An overhead rail hangs from above, but its vehicle rolls on top of it, so the support must reach round from one side. Your part is that reach.

Heights count from the rail's underside, y from its middle. Below is a steel pad, top at z 152.7, from y 5 to 144.7 and 150 mm long along the rail. Above is a steel plate, underside at z 365, reaching to y ±117. Your part joins the two. The passing vehicle fills the space out to y 71 up to z 281, and within 22 mm of the middle it reaches z 305.

Each arm takes 2.0 kN down at y 0. When a vehicle hits the end stop it also takes 1.8 kN along the rail at y -51.5, z 90. Indoor use, 200 a year.

The reach lies in one plane, so a single profile cut from 19 mm S235 plate does it, welded to pad and plate with 8 mm fillets.

The leg runs from y 85 to 135. That leaves 14 mm to the vehicle, or 6 beside the weld, and room for a fillet on the pad's outer side. The weight bends it by 2,000 × 110 / 7,940 = 28 MPa. The end impact is worse, because it bends the plate across its thickness: taken as a plain cantilever from the top of the leg, 1,800 × 215 / 3,020 = 128 MPa. Twist adds 1,800 × 161.5 / 4,720 = 62 MPa of shear, so about 190 in all, under the steel's 225 at this thickness.

The top sweeps over the wheel and runs along the plate to y -40, past the rail's middle, so the load enters the plate on both sides of its line. It tapers to 20 mm there, and both corners at the leg's top are rounded at 12 mm.

CAD program (build123d, mm):

```python
"""Hanger arm. Reaches round the wheels and upper rollers, and stands on the pad with room for a fillet all round."""

from build123d import *

PLATE_19 = 19.05
HANGER_Z = 140
HANGER_PAD, HANGER_LEG = (150, 139.7, 25.4), (85, 135)  # the pad's length, reach and thickness; y of the arm that stands on it
HEAD_Z = 365

(inner, outer), foot = HANGER_LEG, HANGER_Z + HANGER_PAD[2] / 2
with BuildPart() as arm:
    with BuildSketch(Plane.YZ) as outline:
        Polygon((inner, foot), (outer, foot), (outer, HEAD_Z - 55), (95, HEAD_Z), (-40, HEAD_Z), (-40, HEAD_Z - 20), (inner, HEAD_Z - 60), align=None)
        fillet([v for v in outline.vertices() if v.X > 80 and foot + 1 < v.Y < HEAD_Z - 1], 12)
    extrude(amount=PLATE_19 / 2, both=True)

result = arm.part
```
